A probe station's platen stands on four screw jacks driven by one toothed belt. Three of them have no knob, and this screw is for those. Heights count from the lower face of the belt pulley on the screw.

- The screw carries, upward from 0, a pulley of 8.025 mm bore and 16 mm length, a 1 mm shim and a 608 ball bearing, 8 mm bore and 7 mm wide. The bearing sits in a closed seat in the platen.
- It runs in a fixed nut, M10 × 1 and 14 mm long. The nut's top lies between −2 and −42 mm over the travel.
- During assembly, with the pulley loose, each screw is turned by itself until the platen is parallel to the deck within 0.03 mm. Only the lower end can be reached.
- At the lowest setting the deck is at −62 mm.
- Load: 26 N of weight and 50 N from a resting hand, downward.
- 180 a year, three per station.

With the nut's top at −42 mm and 14 mm of nut below that, the thread has to reach −56 mm, and it stops there.

Above the shoulder is a plain journal, 24 mm long for pulley, shim and bearing. At 8.005 mm it presses lightly into the bearing's inner ring. The load comes down through these parts onto the shoulder, where 76 N on the 10 mm² inside the thread's root is under 8 MPa.

Levelling needs a grip at the bottom, so the screw ends in a 5 mm tail with two flats 6 mm apart for a spanner. With a 1 mm pitch, 0.03 mm is 11° of turn, easy to set by hand. The tail is 7.5 mm across, thinner than the nut's core, so it also leads the screw into its thread. It ends 1 mm above the deck at the lowest setting.

The screw is turned from bright 304 bar, thread and journal in one chucking against the centre, so that they run true to each other. The flats are milled.

CAD program (CadQuery, mm):

```python
"""Jack screw."""

import math
import cadquery as cq

BEARING = {"608": (8, 22, 7, 12.5), "625": (5, 16, 5, 8.5), "F686": (6, 13, 5, 8), "6804": (20, 32, 7, 23.8)}
JOURNAL_GRIP = 0.005
HEIGHT_RANGE = (-5, 35)
JACK_D = 10
JACK_JOURNAL_D = BEARING["608"][0] + JOURNAL_GRIP
JACK_COLLAR_H = 2
JACK_EDGE = 0.6
JACK_CENTRE = 3
JACK_TAIL_D, JACK_TAIL_L, JACK_FLATS = 7.5, 5, 6  # leads the screw into its nut, and takes the spanner that levels the platen
PULLEY_L = 16
JACK_NUT_L = 14
JACK_THREAD = JACK_COLLAR_H + HEIGHT_RANGE[1] - HEIGHT_RANGE[0] + JACK_NUT_L

JACK_JOURNAL = PULLEY_L + 1 + BEARING["608"][2]


def jack_shank():
    """Thread and journal; z from the shoulder under the pulley."""
    return (
        cq.Workplane("XY", origin=(0, 0, -JACK_THREAD))
        .circle(JACK_D / 2)
        .extrude(JACK_THREAD)
        .faces(">Z")
        .workplane()
        .circle(JACK_JOURNAL_D / 2)
        .extrude(JACK_JOURNAL)
        .faces("<Z or >Z")
        .edges()
        .chamfer(JACK_EDGE)
    )


shank, end = jack_shank(), -JACK_THREAD - JACK_TAIL_L
tail = (
    cq.Workplane("XY", origin=(0, 0, end))
    .circle(JACK_TAIL_D / 2)
    .extrude(JACK_TAIL_L)
    .intersect(
        cq.Workplane("XY", origin=(0, 0, end))
        .box(JACK_D, JACK_FLATS, JACK_TAIL_L, centered=(True, True, False))
    )
)
# centre hole of 60 degrees
centre = cq.Solid.makeCone(JACK_CENTRE / 2, 0, JACK_CENTRE * math.sqrt(3) / 2, pnt=cq.Vector(0, 0, end))
screw = shank.union(tail).cut(cq.Workplane(obj=centre))

result = screw
```
